Both ends of every tooth in a twelve-tooth motor core need a piece that carries the coil's end turns and keeps them off the steel; that makes 144,000 a year. Take the core's end face as zero height and radii from the motor axis. The tooth is 14 mm wide from 53 to 72 mm radius, the bore's radius is 50 mm, and a 3 mm hole lies at 76 mm on the tooth's centre line. Inside 53 mm the tooth widens into a pole shoe, whose back slopes toward the bore at 30° from square to the tooth; neighbouring shoes stand 3.6 mm apart. Slot films stand 3 mm out beside the tooth. The coil of 1.5 mm wire builds up 5.5 mm thick at 53.6 mm radius and 10.2 mm at 71 mm. A connection board, a ring from 51 to 76.5 mm radius, rests at 15.5 mm height. A winding needle passes between neighbours, and the whole is later potted in epoxy.

I mould it in flame-retardant PBT with 30% glass, which stays stiff under winding tension and takes the whole shape in one shot.

The crown over the tooth is 4 mm high with 1 mm rounded edges. The straight side therefore ends level with the 3 mm films, and the wire turns over plastic. Fences hold the coil at both ends. The inner one is 11 mm high, above the coil's 9.5 mm there. The outer one is 15.5 mm, above 14.2 mm of coil, and the connection board rests on it. It is 34 mm wide and leaves about 4.4 mm to its neighbour for the needle.

A tapered peg, up to 2.9 mm across and 3 mm long, locates the piece in the core's hole. Two pockets underneath leave 1.6 mm walls, and 2.2 and 2.4 mm under the inner and outer fence, so the thick crown does not sink. The fences have 0.7 to 0.8° of draft.

The model, in build123d:

```python
"""Tooth insulator. Lies on a tooth's end at z = 0; its crown rises past the slot films, two fences keep the end turns, a peg locates it in the yoke."""

import math
from build123d import *

TOOTH_W = 14
SHOE_X = 53
YOKE_X = 72
SHOE_SLOPE = 30
PEG_X = 76
PEG_D = 3
FILM_OVER = 3
CROWN_R, CROWN_WALL, FENCE_T, FENCE_H, FENCE_W = 1, 1.6, 1.6, (11, 15.5), 34
CROWN_H = FILM_OVER + CROWN_R
BASE = (Align.CENTER, Align.CENTER, Align.MIN)
HANG = (Align.CENTER, Align.CENTER, Align.MAX)


def polar(radius, angle):
    return radius * math.cos(math.radians(angle)), radius * math.sin(math.radians(angle))


def outline(corners, plane=Plane.XY):
    """A closed sketch through corners (u, v) or (u, v, radius)."""
    with BuildSketch() as sketch:
        with BuildLine():
            Polyline(*[c[:2] for c in corners], close=True)
        make_face()
        for corner in corners:
            if len(corner) == 3:
                fillet(sketch.vertices().sort_by_distance((*corner[:2], 0))[0], corner[2])
    face = sketch.sketch.face()
    return plane * Sketch([face if face.normal_at().Z > 0 else -face])


def pocket(sketch, depth, draft, root):
    """The room of moulded pockets: the sketch drawn in with draft, with a radius round the floor."""
    with BuildPart() as room:
        extrude(sketch, amount=depth, taper=draft)
        floors = room.faces().filter_by(GeomType.PLANE).filter_by(Axis.Z).group_by(Axis.Z)[-1 if depth > 0 else 0]
        fillet(floors.edges(), root)
    return room.part


def on_shoe(length):
    """A point on the back of a pole shoe, this far from the tooth's flank."""
    dy, dx = polar(length, SHOE_SLOPE)
    return SHOE_X - dx, TOOTH_W / 2 + dy


def crown_rooms():
    """Two pockets in the crown's underside, which keep its walls even."""
    length = (YOKE_X - SHOE_X - 2 * CROWN_WALL) / 2
    with BuildSketch() as mouths:
        with Locations(((SHOE_X + YOKE_X) / 2, 0)), GridLocations(length + CROWN_WALL, 0, 2, 1):
            RectangleRounded(length, TOOTH_W - 2 * CROWN_WALL, 1)
    return pocket(mouths.sketch, CROWN_H - CROWN_WALL, 2, 0.5)


wing = on_shoe(4)
side = [on_shoe(0), wing, (wing[0] - 1.15, wing[1] - 0.65), (SHOE_X - 1.4, TOOTH_W / 2 - 0.4)]
with BuildPart() as insulator:
    with Locations(((SHOE_X + YOKE_X) / 2, 0)):
        Box(YOKE_X - SHOE_X + 1, TOOTH_W - 0.1, CROWN_H, align=BASE)
    fillet(insulator.edges().filter_by(Axis.X).group_by(Axis.Z)[-1], CROWN_R)
    extrude(outline(side + [(x, -y) for x, y in side[::-1]]), amount=FENCE_H[0], taper=0.8)
    with BuildSketch(), Locations((YOKE_X + FENCE_T / 2, 0)):
        Rectangle(FENCE_T, FENCE_W)
    extrude(amount=FENCE_H[1], taper=0.7)
    with BuildSketch():
        with Locations((PEG_X, 0)):
            RectangleRounded(6, 8, 1)
    extrude(amount=FENCE_T)
    with Locations((PEG_X, 0)):
        Cone(PEG_D / 2 - 0.1, PEG_D / 2 - 0.05, 3, align=HANG)
    chamfer(insulator.edges().sort_by(Axis.Z)[0], 0.3)
    add(crown_rooms(), mode=Mode.SUBTRACT)

result = insulator.part
```
